Where the lead leaves our hobby servo, dust must stay out and a 20 N tug must not reach the solder joints. Please design the seal for that spot.

The lead is three PVC cores side by side, each 1.2 mm thick. It passes through a 1.1 mm plastic wall, in a notch 5.6 mm wide and 3.9 mm high. The notch is open at its foot, where the flat edge of a cover closes it when the case is screwed together. Outside the wall the seal may stand out by up to 6 mm; inside there is 2.5 mm. The lead flexes in use. Our plan is 100,000 servos a year.

The closing cover can do the sealing if the piece is soft and slightly too tall. I mould it in TPE with a neck 5.6 mm wide and 4.4 mm high. The 3.9 mm notch squeezes it by 0.5 mm, or 11%, and this also presses it onto the lead.

A flange 1 mm thick on each side of the wall takes the tug. The flanges stand out 0.7 mm at the sides and top but are flush at the foot, where the cover needs a flat edge.

The cores run through one flat slot, 1.0 mm high for cores of 1.2 mm, so they are gripped along the whole length. Whether that holds 20 N has to be tested.

Outside, a 4 mm tail tapers from 6.3 x 3.7 to 5.2 x 2.8 mm. It spreads the lead's bend. The total outside the wall is 5 mm.

CAD program (CadQuery, mm):

```python
"""Grommet. Built along z, which points out of the case from the outer face of its wall; y is up."""

from math import radians, tan
import cadquery as cq

CORNER_R = 0.7
WALL = 1.1
DRAFT = 0.6  # degrees, lean of the case's wall, for which the neck is made a little longer; the grommet itself has no draft
WIRE_D = 1.2
GROMMET_W, GROMMET_H, GROMMET_FLANGE, GROMMET_FLANGE_T = 5.6, 4.4, 0.7, 1
GROMMET_TAIL, GROMMET_TIP, GROMMET_R = 4, (5.2, 2.8), 0.5
GROMMET_SLOT = 1
SLOPE = tan(radians(DRAFT))


def rounded_rect(width, height):
    return cq.Sketch().rect(width, height).vertices().fillet(CORNER_R)


wire_slot = (
    cq.Workplane("XY")
    .slot2D(2 * WIRE_D + GROMMET_SLOT, GROMMET_SLOT)
    .extrude(GROMMET_FLANGE_T + GROMMET_TAIL, both=True)
)

inner = -WALL - GROMMET_H * SLOPE
neck = cq.Workplane("XY", origin=(0, 0, inner)).rect(GROMMET_W, GROMMET_H).extrude(-inner)
flange = (
    cq.Workplane("XY", origin=(0, GROMMET_FLANGE / 2, 0))
    .rect(GROMMET_W + 2 * GROMMET_FLANGE, GROMMET_H + GROMMET_FLANGE)
    .extrude(GROMMET_FLANGE_T)
    .edges("|Z")
    .fillet(GROMMET_R)
)
tail = (
    cq.Workplane("XY", origin=(0, 0, GROMMET_FLANGE_T))
    .placeSketch(
        rounded_rect(GROMMET_W + GROMMET_FLANGE, GROMMET_H - GROMMET_FLANGE),
        rounded_rect(*GROMMET_TIP).moved(cq.Location(cq.Vector(0, 0, GROMMET_TAIL))),
    )
    .loft(ruled=True)
)

result = (
    neck.union(flange)
    .union(flange.translate((0, 0, inner - GROMMET_FLANGE_T)))
    .union(tail)
    .cut(wire_slot)
)
```
